A hand-held safety switch for building sites has a rigid shell with a push button in its flat top. This part guards the shell's flanks and forms the button's sealed, yielding surface.

Datum: mid-length on the body's axis; x along it, z up.

- Shell: radius 32 mm, x ±120, flat face at z 26, falling at 30° from x ±101.
- Button seat at x 48, z 24.8: an oval of radius 8.3 round an opening of radius 6.9, both with centres 17.5 apart along x.
- Channels 7.4 wide, with their floor at z 24.8, run from the seat to both flanks.
- A pusher waits at z 24.6. The surface must follow a finger 1.2 mm down at 2 to 10 N.
- Soft bands of radius 34 cover the underside from x ±88 to ±119.5, up to z −0.3.
- The button should lie 1 mm below its surroundings.
- IP55, drops on concrete; 40,000 a year.

A loose button would leave a gap to seal, so I make guards and button surface as one thermoplastic elastomer moulding, shot over the shell and the button seat. The bond closes the opening all round.

A rail lies along each flank, 2 mm thick at the ends and 2.8 mm at mid-length. Its lower edge almost meets the soft bands near the ends. Between them it rises to z 12 and leaves the shell's side bare.

The button is a pad 1.4 mm thick, inside a web 0.8 mm thick and 0.9 mm wide that does the bending. Strips 1.5 mm thick fill the two channels. They tie the pad to the rails and carry the melt to it, while each rail is gated on its own.

The pad's top, at z 26.2, lies about 1.1 mm below the rails' rounded upper edges at z 27.3. A pad 0.2 mm thicker would lie only about 0.9 mm below them, short of the 1 mm asked. The pad still stands 0.2 mm above the flat face, so only the rails shield it. The web's force and life need testing.

CAD program (FreeCAD, mm):

```python
"""Armour."""

import FreeCAD as App
import Part
from FreeCAD import Vector
from math import sin, tan

R, HALF, FACE = 32, 120, 26  # radius, half length, height of the flat face
KNEE_R = 12
NOSE_R = 20
WALL = 2.5
ARMOUR_R, CROWN, ARMOUR_END, RAIL_EDGE_R = 34, 0.8, 119.5, 1
BAND_X, RELIEF_X, RELIEF_Z = 88, 80, 12  # between the bands the rails leave the shell's side bare
RAIL_BEVEL, RAIL_TOP, RAIL_KNEE, RAIL_NOSE = 40, 7.7, 100, -8.4  # the rail's edge, seen along its bevel
BUTTON_X, BUTTON_RUN = 48, 17.5  # the ovals share their two centres
PAD_R = 6
OPENING_R = 6.9
MEMBRANE_R = 8.3
STRIP_W, STRIP_TOP, PAD_TOP = 7.4, FACE + 0.3, FACE + 0.2  # the pad's top lies 1.1 below the rails' edges
LEDGE, FLEX = FACE - 1.2, 0.8  # height of the button seat and the channels' floor; thickness of the membrane's web

ORIGIN, X_AXIS, Y_AXIS = Vector(0, 0, 0), Vector(1, 0, 0), Vector(0, 1, 0)


def symmetric(*points):
    """An outline from its +x half; a third number rounds that corner."""
    points = [*points, *((-p[0], *p[1:]) for p in points[::-1])]
    corners = [Vector(p[0], p[1], 0) for p in points]
    edges = []
    last = corners[-1]  # the first and last corners stay sharp
    for i, corner in enumerate(corners):
        if len(points[i]) == 2:
            edges.append(Part.makeLine(last, corner))
            last = corner
            continue
        radius = points[i][2]
        back = (corners[i - 1] - corner).normalize()
        ahead = (corners[i + 1] - corner).normalize()
        half_angle = back.getAngle(ahead) / 2
        start = corner + back * (radius / tan(half_angle))
        middle = corner + (back + ahead).normalize() * (radius / sin(half_angle) - radius)
        end = corner + ahead * (radius / tan(half_angle))
        edges.append(Part.makeLine(last, start))
        edges.append(Part.Arc(start, middle, end).toShape())
        last = end
    return Part.Face(Part.Wire(edges))


def oval(radius, z, height):
    left, right = BUTTON_X - BUTTON_RUN / 2, BUTTON_X + BUTTON_RUN / 2
    a, b = Vector(left, -radius, z), Vector(right, -radius, z)
    c, d = Vector(right, radius, z), Vector(left, radius, z)
    outline = Part.Wire([
        Part.makeLine(a, b),
        Part.Arc(b, Vector(right + radius, 0, z), c).toShape(),
        Part.makeLine(c, d),
        Part.Arc(d, Vector(left - radius, 0, z), a).toShape(),
    ])
    return Part.Face(outline).extrude(Vector(0, 0, height))


def make_armour():
    """Both rails, and the button's membrane on the two strips that feed it."""
    edge = (
        symmetric((ARMOUR_END, -R), (ARMOUR_END, RAIL_NOSE, NOSE_R), (RAIL_KNEE, RAIL_TOP, KNEE_R))
        .extrude(Vector(0, 0, -2 * R))
        .rotated(ORIGIN, X_AXIS, 90 + RAIL_BEVEL)
    )
    relief = (
        symmetric((BAND_X, -1), (BAND_X, 1), (RELIEF_X, RELIEF_Z, 10))
        .extrude(Vector(0, 0, -2 * R))
        .rotated(ORIGIN, X_AXIS, 90)
    )
    a, b = Vector(-HALF, ARMOUR_R, 0), Vector(HALF, ARMOUR_R, 0)
    c, d = Vector(HALF, R, 0), Vector(-HALF, R, 0)
    profile = Part.Wire([
        Part.Arc(a, Vector(0, ARMOUR_R + CROWN, 0), b).toShape(),
        Part.makeLine(b, c),
        Part.makeLine(c, d),
        Part.makeLine(d, a),
    ])
    rail = Part.Face(profile).revolve(ORIGIN, X_AXIS, 70).common(edge).cut(relief)
    outside = max(rail.Faces, key=lambda f: f.Area)
    rail = rail.makeFillet(RAIL_EDGE_R, [e for e in outside.Edges if e.CenterOfMass.z > 0.1])

    strip = Part.makeBox(STRIP_W, 42, STRIP_TOP - LEDGE, Vector(BUTTON_X - STRIP_W / 2, -21, LEDGE))
    membrane = oval(MEMBRANE_R, LEDGE, STRIP_TOP - LEDGE).fuse(strip)
    pad = oval(PAD_R, LEDGE + FLEX, PAD_TOP - LEDGE - FLEX)
    pad = pad.makeFillet(0.5, [e for e in pad.Edges if e.CenterOfMass.z > PAD_TOP - 0.01])
    return (
        rail.multiFuse([rail.mirror(ORIGIN, Y_AXIS), membrane])
        .cut(oval(OPENING_R, LEDGE + FLEX, WALL))
        .fuse(pad)
        .removeSplitter()
    )


result = make_armour()
Part.show(result)
```
